Between the fast and slow ends of a four-stage gearbox sits a free-running double gear; please design it. Heights z are from the gearbox's mid-plane.

It is driven by an acetal pinion with 10 teeth, module 0.5 and profile shift +0.2, 7.5 mm away, from z 0.2 to 3.4. It drives an acetal output gear with 27 teeth, module 0.6 and profile shift −0.3, 10.8 mm away, from z 3.7 to 7.3. All teeth have a 20° pressure angle. The output gear must pass over the lower teeth without touching.

The gear turns on a fixed 1.5 mm steel pin between stops at z 0.4 and 7.4. If someone holds the wheel, the output gear needs 0.23 N m while the wheel stands still. Silicone grease, room temperature, 40,000 a year.

The centre distances settle the teeth: 20 at module 0.5 below, 9 at module 0.6 above. What remains is to make the small end strong enough.

With the wheel held, the upper teeth carry 230 / 8.1 = 28.4 N. Over the 3.6 mm of shared face, with a form factor of 0.35, the root stress is 28.4 / (0.6 × 3.6 × 0.35) = 38 MPa. Polyamide takes that briefly, and it runs well against the two acetal neighbours. The upper profile is shifted out by 0.3 module, which thickens its roots and matches the output gear.

The wheel is 2.9 mm thick and ends at z 3.4, leaving 0.3 mm under the output gear. The whole gear is 6.8 mm long, with 0.1 mm of play at each end. Its 1.56 mm bore runs the full length, so the pin holds it upright. Both sets of teeth are injection moulded together, so no joint between them can slip.

The part in CadQuery (millimetres):

```python
"""Third gear."""

import math
import cadquery as cq

GEAR_FIT = 0.06
LEAD_IN = 0.3
PIN_D = 1.5
STAGES = ((8, 24), (9, 24), (10, 20), (9, 27))  # teeth of pinion and wheel
MODULES = (0.5, 0.5, 0.5, 0.6)  # the last stage is coarser, for a wheel that is held fast
SHIFTS = (0.3, 0.3, 0.2, 0.3)
PRESSURE_ANGLE, BACKLASH, TIP_RELIEF = 20, 0.1, 0.05
PINION_FOOT, WHEEL_FOOT = 0.25, 0.45  # height of the round root, in modules
THIRD_Z = (0.5, 3.4, 7.3)


def polar(r, degrees):
    return r * math.cos(math.radians(degrees)), r * math.sin(math.radians(degrees))


def gear_outline(stage, pinion):
    """Involute teeth, the first on +x. Pinions are shifted out and wheels in; each carries half of the backlash."""
    teeth, shift = (STAGES[stage][0], SHIFTS[stage]) if pinion else (STAGES[stage][1], -SHIFTS[stage])
    module, angle = MODULES[stage], math.radians(PRESSURE_ANGLE)
    pitch_r = module * teeth / 2
    base_r, root_r = pitch_r * math.cos(angle), pitch_r - module * (1.25 - shift)
    tip_r = pitch_r + module * (1 + shift) - (TIP_RELIEF if pinion else 0)
    thickness = module * (math.pi / 2 + 2 * shift * math.tan(angle)) - BACKLASH / 2

    def flank(r, tooth, side):
        roll = math.acos(min(1, base_r / r))
        half = thickness / (2 * pitch_r) + math.tan(angle) - angle - math.tan(roll) + roll
        return polar(r, 360 * tooth / teeth + side * math.degrees(half))

    foot_r = root_r + module * (PINION_FOOT if pinion else WHEEL_FOOT)
    radii = [foot_r, *[base_r + (tip_r - base_r) * (k / 4) ** 1.5 for k in range(5)]]
    outline = cq.Workplane("XY").moveTo(*flank(foot_r, 0, -1))
    for k in range(teeth):
        outline = (
            outline.spline([flank(r, k, -1) for r in radii[1:]], includeCurrent=True)
            .lineTo(*flank(tip_r, k, 1))
            .spline([flank(r, k, 1) for r in radii[-2::-1]], includeCurrent=True)
            .threePointArc(polar(root_r, 360 * (k + 0.5) / teeth), flank(foot_r, k + 1, -1))
        )
    return outline.close()


stage = 2
levels = THIRD_Z

under, face, top = levels
wheel = gear_outline(stage, False).extrude(face - under).translate((0, 0, under))
pinion = gear_outline(stage + 1, True).extrude(top - face).translate((0, 0, face))

result = (
    wheel.union(pinion)
    .faces("<Z")
    .workplane(origin=(0, 0, under))
    .cskHole(PIN_D + GEAR_FIT, PIN_D + GEAR_FIT + LEAD_IN, 90)
)
```
